- Carries the tilting motion of a crawler's camera out through the wall of a sealed arm.
- Zero is the arm's outer face on the camera's side; positive goes into the arm; mm.
- Camera clamp: hole 8, from −8.2 to −1.2, M3 set screw at −4.4.
- Bush in the wall: bore 8, 0 to 7.5, with a 1 mm flange outside (−1 to 0), of acetal, which closes a little when pressed in. A 1.5 mm O-ring seals the shaft inside it.
- Worm wheel: bore 7, from 8.5 to 18.5, driven through a slipping ring 6 x 7 x 8 (0.9 N m). It is fitted from inside.
- Angle sensor: face at 23.5. It reads a 4 x 6 magnet on the axis, about 1 away.
- 180° of travel, sea water at 3 bar outside, grease inside.
- One for each crawler, 20 a year.

One end lives in the sea, so the shaft is 316, turned in two chuckings and passivated.

The outer journal is 7.92 mm. Its 0.08 mm of play allows for the acetal bush closing in its seat. The O-ring's groove lies at the middle of the bush and is the thinnest place in the torque's path, at 5.7 mm: 0.9 N m gives 25 MPa there.

Just inside the wall a 10 mm collar, 0.9 mm thick, keeps the shaft from pulling out towards the camera and stops the wheel in its place. Behind it, a 6.96 mm seat has a long, shallow groove for the slipping ring.

The shaft runs on past the wheel to 22.5 mm, which brings it within 1 mm of the sensor. A hole 4.2 mm wide and 6 mm deep holds the magnet there. At the magnet's own 4 mm it would have no room for the magnet's tolerance or for glue; 4.2 mm leaves 0.1 mm all round.

At the other end, a flat 0.66 mm deep gives the clamp's set screw a firm seat.

The part in CadQuery (millimetres):

```python
"""Tilt shaft, along z. z runs into the arm, whose outer face lies at z = 30.5 (FAR_Y)."""

import cadquery as cq

PLAY = 0.04  # running and sliding fits, taken off the shaft
GROOVE_W = 2.0
GROOVE_H = 1.15
PIVOT_D = 8
SEAL_BUSH = (PIVOT_D, 14, 7.5, 16)
SEAL_BUSH_PLAY = 0.08
WAVE = 0.5
TILT_RING_L = 8
ANGLE_MAGNET = (4, 6)  # magnetised across, in the tilt shaft's end
POTTING = 0.1  # room for glue all round the magnet
FAR_Y = 30.5
FAR_STEP = (70, 7.5)
TILT_FACE = 5
TILT_Y = 46.5
TILT_SEAT_D, TILT_HUB, TILT_COLLAR_D, TILT_END = 7, (10.5, 5), 10, 53
PIVOT_FLAT = 0.7
CAMERA_Y = 5
CLAMP_Y = (-27.8, 24.3)
TRUNNION_DEEP = 7


def grooved(d, start, end, at, bottom, width=GROOVE_W):
    """Steps of a length of shaft with a groove whose middle lies at z = at."""
    return (d, start, at - width / 2), (bottom, at - width / 2, at + width / 2), (d, at + width / 2, end)


TILT_FLOOR = FAR_Y + FAR_STEP[1]
CLAMP_FAR = CAMERA_Y + CLAMP_Y[1]
TILT_SHOULDER = TILT_Y - TILT_FACE / 2 - TILT_HUB[1]
TILT_RING_Y, TILT_SEAL_Y = TILT_Y - TILT_HUB[1] / 2, FAR_Y + SEAL_BUSH[2] / 2
TILT_SHAFT = [
    *grooved(PIVOT_D - SEAL_BUSH_PLAY, CLAMP_FAR - TRUNNION_DEEP, TILT_FLOOR + 0.1, TILT_SEAL_Y, PIVOT_D - 2 * GROOVE_H),
    (TILT_COLLAR_D, TILT_FLOOR + 0.1, TILT_SHOULDER),
    *grooved(TILT_SEAT_D - PLAY, TILT_SHOULDER, TILT_END, TILT_RING_Y, TILT_SEAT_D - 2 * WAVE - PLAY, TILT_RING_L + 0.2),
]
TRUNNION_SET = TRUNNION_DEEP / 2 - 0.3

profile = [(d / 2, z) for d, start, end in TILT_SHAFT for z in (start, end)]

shaft = (
    cq.Workplane("XZ")
    .polyline([(0, CLAMP_FAR - TRUNNION_DEEP), *profile, (0, TILT_END)])
    .close()
    .revolve(360, (0, 0, 0), (0, 1, 0))
    .faces("<Z or >Z")
    .edges()
    .chamfer(0.5)
    .faces(">Z")
    .workplane(origin=(0, 0, TILT_END))
    .hole(ANGLE_MAGNET[0] + 2 * POTTING, ANGLE_MAGNET[1])
)

# flat for the trunnion's set screw, facing +y
flat = cq.Workplane("XY", origin=(0, PIVOT_D / 2 - PIVOT_FLAT, CLAMP_FAR - TRUNNION_SET)).box(
    PIVOT_D, PIVOT_D, 4, centered=(True, False, True)
)

result = shaft.cut(flat)
```
